A transformer core is lowered lengthwise into a steel can and potted there. One part on each flank has to keep it central between the can's side walls until the resin has set.

- Can: 277 mm between the side walls.
- Core: 256 mm across, 206 mm long in the direction of lowering, with flanks 126.5 mm high. That leaves 10.5 mm a side.
- The flanks are the bare edges of thin, mutually insulated steel sheets. Nothing may connect these edges electrically.
- The core must slide in without catching on the can's rim, and may not tilt by more than 0.5° in it.
- Load: if the can is tipped on its side, one part carries core and coil, about 44 kg x 9.81 = 430 N.
- Heat leaves the core's flanks through the potting, so most of each flank must stay open to it.
- The part stays in the potting, at up to 155 °C.
- 4,000 a year, two per unit.

The bar lies across the edges of many core sheets. A metal one would short them together, so I saw it from glass-polyester laminate of a class 180 grade, which insulates and stands the heat. Common grades are rated lower, some at only 130 °C.

It is 10 mm thick, which leaves 0.5 mm of play to each wall. It runs along the core's length. Both ends are mitred at 45° over the full thickness, so the leading end guides the core past the rim, and the bar can be fitted either way round.

The face on the core is 150 mm long and the face toward the wall is 130 mm. With 1 mm of total play, the core can tilt by about 1/130, or 0.44°.

A width of 20 mm is enough for the load: 430 N / (130 x 20 mm²) = 0.17 MPa, which is very little for this laminate. It also leaves 106 of the flank's 126 mm open to the potting beside the bar.

The part in OpenSCAD (millimetres):

```openscad
// Cross spacer.

$fn = 96;

WIDTH = 280;
SHEET = 1.5;
INNER_W = WIDTH - 2 * SHEET;
CENTRE_LEG = 76;
WINDOW_W = 52;
CORE_W = 2 * (CENTRE_LEG + WINDOW_W);
SPACER_W = 20;
SPACER_PLAY = 0.5;
CROSS_SPACER_L = 150;
CROSS_SPACER_T = (INNER_W - CORE_W) / 2 - SPACER_PLAY;

// Along z, with its long face on x = 0.
module mitred_bar(length, width, thickness) {
    end = length / 2;
    rotate([90, 0, 0])
        linear_extrude(height = width, center = true)
            polygon([
                [0, -end],
                [thickness, thickness - end],
                [thickness, end - thickness],
                [0, end]
            ]);
}

module cross_spacer() {
    mitred_bar(CROSS_SPACER_L, SPACER_W, CROSS_SPACER_T);
}

cross_spacer();
```
